Carries the five wheels inside the right-hand rubber track of a mower. Needed: 300 a year.
- Datum: x outward from the track's middle, y forward from the cutter axis, z above ground.
- M20 axle bolts run across at (y, z) 105, 80; -99, 80; -303, 80; -498, 92.5. The front one, at 436, 109, must move 40 mm back and 15 forward.
- Wheels are 88 mm wide: front 159 mm diameter, rear 133, the others 108.
- The track's inner face is at z 26 under the wheels.
- The frame's flange ends at x -54, z 148 to 152, from y -440 to 390. Frame knees meet the same face at y 368 and -418, z 88 to 148.
- An M12 tension screw lies along y at x 0, z 109. Its head is just behind a cross plate at y 255 and is turned by spanner from outside.
- Load: 3.75 kN upward on any one wheel.
- Mud, stones, wet grass.

Each bolt needs a wall on both sides of its wheel, and mud must fall out. An inverted channel does both: 3 mm S235, laser cut and folded, 108 mm wide, from z 160 down to z 42. That keeps its edges 16 mm above the track.

The front and rear wheels reach up to roof height, so the roof stops at y 310 and y -452. With the front wheel drawn fully back, 19 mm remains between it and the roof. Fixed axles get 21 mm holes; the front one gets a slot 76 mm long for its 55 mm of travel.

For the spanner I cut a notch in the outer wall and most of the roof, from y 185 to 255 and above z 88. This is the weak section. With 3.75 kN at the front roller and only the knees carrying, the moment there is 0.67 × 3.75 kN × 183 mm = 460 N m. The remaining modulus of about 13,300 mm³ sees 35 MPa, so 3 mm is enough.

The model, in FreeCAD:

```python
"""Track beam right."""

from math import sin, tan
import FreeCAD as App
import Part
from FreeCAD import Vector

RIGHT = 1
CLEAR = {3: 3.4, 4: 4.5, 5: 5.5, 6: 6.6, 8: 9, 10: 11, 12: 13, 20: 21}  # clearance holes
BAND_T = 12
LUG_H = 14
TRACK_T = BAND_T + LUG_H
BEAM_W, BEAM_T, BEAM_TOP, BEAM_LOW, BEAM_ROOF_Y = 108, 3, 160, 42, (-452, 310)
NOTCH_Y, NOTCH_Z = (185, 255), 88
ROLLER_D = 108
REAR_IDLER_D = 133
IDLER = (436, 109)
ROLLER_Y, ROLLER_PITCH = 105, 204
ROLLERS = [(ROLLER_Y - k * ROLLER_PITCH, TRACK_T + ROLLER_D / 2) for k in range(3)]
REAR_IDLER = (-498, TRACK_T + REAR_IDLER_D / 2)
AXLES = [IDLER, *ROLLERS, REAR_IDLER]
TENSION, TAKE_UP = 40, 15  # how far the idler goes back and forward


def outline(points):
    """A face through corners (x, y), or (x, y, radius) where rounded."""
    spots, stops = [Vector(p[0], p[1], 0) for p in points], []
    for k, here in enumerate(spots):
        radius = points[k][2] if len(points[k]) > 2 else 0
        if radius:
            back = (spots[k - 1] - here).normalize()
            on = (spots[(k + 1) % len(spots)] - here).normalize()
            half = back.getAngle(on) / 2
            middle = (back + on).normalize()
            stops.append((here + back * (radius / tan(half)),
                          here + middle * (radius / sin(half) - radius),
                          here + on * (radius / tan(half))))
        else:
            stops.append((here,))
    edges = []
    for last, stop in zip(stops[-1:] + stops, stops):
        if (stop[0] - last[-1]).Length > 1e-6:
            edges.append(Part.LineSegment(last[-1], stop[0]).toShape())
        if len(stop) == 3:
            edges.append(Part.Arc(*stop).toShape())
    return Part.Face(Part.Wire(edges))


ACROSS = App.Placement(Vector(0, 520, 0), App.Rotation(Vector(1, 0, 0), 90))  # x across, y up, z to the rear
side = RIGHT

half, (rear, front), eave = BEAM_W / 2, BEAM_ROOF_Y, BEAM_TOP - 8
ALONG = App.Placement(Vector(-half, 0, 0), App.Rotation(Vector(1, 1, 1), 120))  # x to the front, y up, z across

section = [(half, BEAM_LOW), (half, BEAM_TOP, 2 * BEAM_T), (-half, BEAM_TOP, 2 * BEAM_T), (-half, BEAM_LOW),
           (-half + BEAM_T, BEAM_LOW), (-half + BEAM_T, BEAM_TOP - BEAM_T, BEAM_T),
           (half - BEAM_T, BEAM_TOP - BEAM_T, BEAM_T), (half - BEAM_T, BEAM_LOW)]
flank = [(front, BEAM_TOP), (front, eave), (474, eave, 15), (494, IDLER[1], 70), (470, BEAM_LOW + 4, 25), (front, BEAM_LOW), (-506, BEAM_LOW, 40),
         (-534, REAR_IDLER[1], 50), (-512, eave - 4, 15), (rear, eave), (rear, BEAM_TOP)]

channel = outline(section).extrude(Vector(0, 0, 1080)).transformed(ACROSS.toMatrix())
sides = outline(flank).extrude(Vector(0, 0, BEAM_W)).transformed(ALONG.toMatrix())
beam = channel.common(sides)

notch = Part.makeBox(BEAM_W - 24, NOTCH_Y[1] - NOTCH_Y[0], BEAM_TOP - NOTCH_Z,
                     Vector(min(side * half, -side * (half - 24)), NOTCH_Y[0], NOTCH_Z))
holes = [Part.makeCylinder(CLEAR[20] / 2, BEAM_W, Vector(-half, y, z), Vector(1, 0, 0)) for y, z in AXLES[1:]]

r = CLEAR[20] / 2
y0, y1, z = IDLER[0] - TENSION, IDLER[0] + TAKE_UP, IDLER[1]
slot = Part.Face(Part.Wire([
    Part.LineSegment(Vector(-half, y0, z - r), Vector(-half, y1, z - r)).toShape(),
    Part.Arc(Vector(-half, y1, z - r), Vector(-half, y1 + r, z), Vector(-half, y1, z + r)).toShape(),
    Part.LineSegment(Vector(-half, y1, z + r), Vector(-half, y0, z + r)).toShape(),
    Part.Arc(Vector(-half, y0, z + r), Vector(-half, y0 - r, z), Vector(-half, y0, z - r)).toShape(),
])).extrude(Vector(BEAM_W, 0, 0))

for tool in [notch, *holes, slot]:
    beam = beam.cut(tool)

result = beam.removeSplitter()
Part.show(result)
```
